Two LR44 cells lie end to end in a toy's cell bay, and this contact must press on their minus end, take up their differences in length and carry 130 mA to a soldered 32 AWG lead. Taking the bay's end wall at the cells' axis as datum, the longest stack ends 1.3 mm from the wall and the shortest 2.1 mm; the cells are pushed in from below, square to their axis, and the wall has a relief 0.85 mm deep and 4.3 mm wide that is open below. The contact goes in from above through a slot 4.3 mm wide in the roof, whose top is 7.15 mm above the axis, into a moulded seat 6.7 mm wide inside and 3 mm high, and should press with at least 1 N; 400,000 a year.

The force has to stay useful over 0.8 mm of difference in cell length, which calls for a long, thin leaf. It is stamped from spring steel 301, 0.15 mm thick and 4 mm wide, and nickel-plated for soldering and contact. From its root just under the roof's top to the crest on the cells' axis it is 6.85 mm long, which gives about 2 N/mm. It is drawn as the longest stack holds it, with the crest 1.3 mm from the wall. Free, the crest stands at 2.6 mm, so it presses with 1 N on the shortest stack and 2.6 N on the longest.

The stress at the root is then 2.6 × 6.85 / 0.015 = 1,190 MPa. Only spring-hard strip bears that; brass would set.

Below the crest a ramp, 2.4 mm long at 40°, leads the cells in from below. Pressed back, it sinks into the wall's relief. Barbed wings grip the seat, for the cells push the contact upward as they go in, and a tab with a 0.8 mm hole takes the lead. The wings are 7.0 mm across the barbs and bite (7.0 − 6.7) / 2 = 0.15 mm a side. At 6.8 mm they would bite only 0.05 mm, which the tolerances of stamping and moulding can use up.

The part in FreeCAD (millimetres):

```python
"""Minus contact. The leaf's crest presses on the cells' axis, with 1 N on the shortest stack and 2.6 N on the longest.
The origin lies on the bay's end wall at the cells' axis, with y up and z toward the cells."""

import math
import FreeCAD as App
import Part
from FreeCAD import Vector

WALL = 1.2
LEAD_IN = 0.3
FLOOR_Z = 6.1
CELL_Z = FLOOR_Z + 5.85
CONTACT_T = 0.15
CONTACT_W = 4
CONTACT_BEND_R = 0.9
WING_HALF = 3.5  # over the barbs, which bite 0.15 a side
WING_H = 3
BARB = 0.25
TAB_W, TAB_L, TAB_HOLE_D = 1.8, 3, 0.8
LEAF_GAP = 1.3
LEAF_TIP_L, LEAF_TIP_ANGLE = 2.4, 40  # the ramp that leads the cells in; with the leaf free, its tip still lies behind their end
BAY_ROOF = 17.9
BAY_TOP = BAY_ROOF + WALL
WING_Y = BAY_TOP - CELL_Z
TAB_END = WING_Y + WING_H + TAB_L
TAB_HOLE_Y = TAB_END - TAB_W / 2
LEAF_ROOT_Y = WING_Y - LEAD_IN
LEAF_RISE = LEAF_GAP - 2 * (CONTACT_BEND_R + CONTACT_T)  # from the centre of the root's bend to that of the crest's
LEAF_L = math.sqrt(LEAF_ROOT_Y ** 2 + LEAF_RISE ** 2 - (2 * CONTACT_BEND_R + CONTACT_T) ** 2)
LEAF_ANGLE = math.degrees(math.atan2(LEAF_RISE, LEAF_ROOT_Y) + math.atan2(2 * CONTACT_BEND_R + CONTACT_T, LEAF_L))


def contact_outline(foot):
    """A strip, barbed wings that stand on the bay's roof, and a tab to which the lead is soldered before the contact is pressed in."""
    edge, barb_y = WING_HALF - BARB, WING_Y + WING_H / 2
    right = [(CONTACT_W / 2, foot), (CONTACT_W / 2, WING_Y), (edge, WING_Y), (WING_HALF, barb_y - LEAD_IN), (WING_HALF, barb_y), (edge, barb_y),
             (edge, WING_Y + WING_H), (TAB_W / 2, WING_Y + WING_H), (TAB_W / 2, TAB_END)]
    return right + [(-x, y) for x, y in right[::-1]]


def contact_plate(foot):
    points = [Vector(x, y, 0) for x, y in contact_outline(foot)]
    plate = Part.Face(Part.makePolygon(points + points[:1])).extrude(Vector(0, 0, CONTACT_T))
    hole = Part.makeCylinder(TAB_HOLE_D / 2, CONTACT_T + 2, Vector(0, TAB_HOLE_Y, -1))
    return plate.cut(hole)


def on_bend(centre, radius, angle):
    """The point of a bend at an angle from +z toward +y."""
    a = math.radians(angle)
    return centre + Vector(0, radius * math.sin(a), radius * math.cos(a))


root_centre = Vector(-CONTACT_W / 2, LEAF_ROOT_Y, CONTACT_BEND_R + CONTACT_T)
crest_centre = root_centre + Vector(0, -LEAF_ROOT_Y, LEAF_RISE)
tip_angle = math.radians(LEAF_TIP_ANGLE)
tip_run = Vector(0, -LEAF_TIP_L * math.cos(tip_angle), -LEAF_TIP_L * math.sin(tip_angle))

edges, roots, tips = [], [], []
for z in (0, CONTACT_T):
    root_r, crest_r = CONTACT_BEND_R + CONTACT_T - z, CONTACT_BEND_R + z
    root = [on_bend(root_centre, root_r, 180 + a) for a in (0, LEAF_ANGLE / 2, LEAF_ANGLE)]
    crest = [on_bend(crest_centre, crest_r, a) for a in (LEAF_ANGLE, (LEAF_ANGLE - LEAF_TIP_ANGLE) / 2, -LEAF_TIP_ANGLE)]
    tip = crest[2] + tip_run
    edges += [Part.Arc(*root).toShape(), Part.makeLine(root[2], crest[0]),
              Part.Arc(*crest).toShape(), Part.makeLine(crest[2], tip)]
    roots.append(root[0])
    tips.append(tip)
edges += [Part.makeLine(*tips), Part.makeLine(*roots)]

profile = Part.Face(Part.Wire(Part.sortEdges(edges)[0]))
leaf = profile.extrude(Vector(CONTACT_W, 0, 0))

result = contact_plate(LEAF_ROOT_Y).fuse(leaf).removeSplitter()
Part.show(result)
```
